- What it does: a fingertip presses it upward, under a drone's wing root, to release the wing.
- Datum: the outer face of the lower skin; heights are up from there.
- It works through a 9 mm hole in the skin.
- It is fitted from below to a steel tang 5 mm wide and 1.5 mm thick, which ends 1.1 mm below the datum and widens 4.4 mm above it.
- The tang's housing begins 6.4 mm above the datum.
- Stroke 2.5 mm upward, against 5.5 N at the end. The button must still stand proud when fully pressed, and must not touch the housing.
- Used with cold or gloved hands, in rain and dust, -10 to 60 °C.
- Needed: 300 a year.

At 300 a year and a few newtons, a printed PA12 button needs no tool and is strong enough. It is a plain 8 mm cylinder, which leaves 0.5 mm all round in the skin's hole for dust and small errors of position.

A blind slot, 5.2 × 1.7 mm and 4 mm deep, fits over the tang with 0.1 mm a side for glue. The fingertip's push goes straight from the slot's floor, 2.5 mm thick, into the end of the steel, so the glue only has to keep the button from falling off.

The height of 6.5 mm follows from the stroke. At rest the button stands 3.6 mm out of the skin, and fully pressed still 1.1 mm. Its top then ends 1 mm below the housing. The lower edge is rounded to 1 mm for the finger.

The part in CadQuery (millimetres):

```python
"""Latch button. z = 0 is its upper end, which at rest lies 2.9 mm above the skin's outer face."""

import cadquery as cq

LATCH_PLATE = 1.5

button = (
    cq.Workplane("XY")
    .circle(8 / 2)
    .extrude(-6.5)
    .faces("<Z")
    .edges()
    .fillet(1)
)
slot = cq.Workplane("XY").rect(5.2, LATCH_PLATE + 0.2).extrude(-4)
button = button.cut(slot)

result = button
```
